Inside a robot arm, each joint's leads meet the main harness at a pair of in-line plugs. The pair must not swing about as the arm moves.
- Hold the leads by a cable tie on each side of the pair, the ties 42 mm apart.
- Keep the ties from sliding along.
- Fix to one post, 11 mm across, with an M4 thread. Its centre lies 12 mm along and 14 mm sideways from the middle of the pair.
- Depending on the place, the post lies to the left or right and toward either end. One part must serve all four cases.
- The load is only the tug of the leads. The space is dry and closed.
- Six go into each arm, 3,000 a year.

A flat part can be turned over and end for end, which covers all four post positions. So I cut it by laser from 2 mm mild steel, with no bend, and zinc plate it.

The strip is 52 x 8 mm. At each tie, 21 mm from the middle, both edges have a notch 4 mm wide and 1 mm deep, so the tie stays put. The ends run 5 mm past the ties.

An ear 10 mm wide reaches out to the post, with a 4.5 mm hole for the M4 screw. The screw's head, 7 mm across, then lies 6.5 mm clear of the strip's edge. The corners of strip and ear are rounded and the part is tumbled, because wires lie against it.

CAD program (CadQuery, mm):

```python
"""Plug rail."""

import cadquery as cq

CLEAR = {2.5: 2.7, 3: 3.4, 4: 4.5, 5: 5.5, 6: 6.6, 8: 9}
RAIL_WIDTH, RAIL_T, RAIL_EAR, TIE_SPAN, TIE_NOTCH = 8, 2, (12, 14), 42, (4, 1)  # a plug pair lies between two ties


def tie_strip(root=0):
    """A strip along x, notched for two ties, and 'root' longer toward -x."""
    notches = (
        cq.Workplane("XY")
        .rarray(TIE_SPAN, RAIL_WIDTH, 2, 2)
        .rect(TIE_NOTCH[0], 2 * TIE_NOTCH[1])
        .extrude(RAIL_T)
        .edges("|Z")
        .fillet(0.5)
    )
    return (
        cq.Workplane("XY")
        .center(-root / 2, 0)
        .rect(TIE_SPAN + 10 + root, RAIL_WIDTH)
        .extrude(RAIL_T)
        .edges("|Z")
        .fillet(1.5)
        .cut(notches)
    )


ear = (
    cq.Workplane("XY")
    .center(RAIL_EAR[0], RAIL_EAR[1] / 2 + 1)
    .rect(10, RAIL_EAR[1] + 8)
    .extrude(RAIL_T)
    .edges("|Z")
    .fillet(2)
)

rail = (
    tie_strip()
    .union(ear)
    .faces(">Z")
    .workplane(origin=(0, 0, RAIL_T))
    .pushPoints([RAIL_EAR])
    .hole(CLEAR[4])
)

result = rail
```
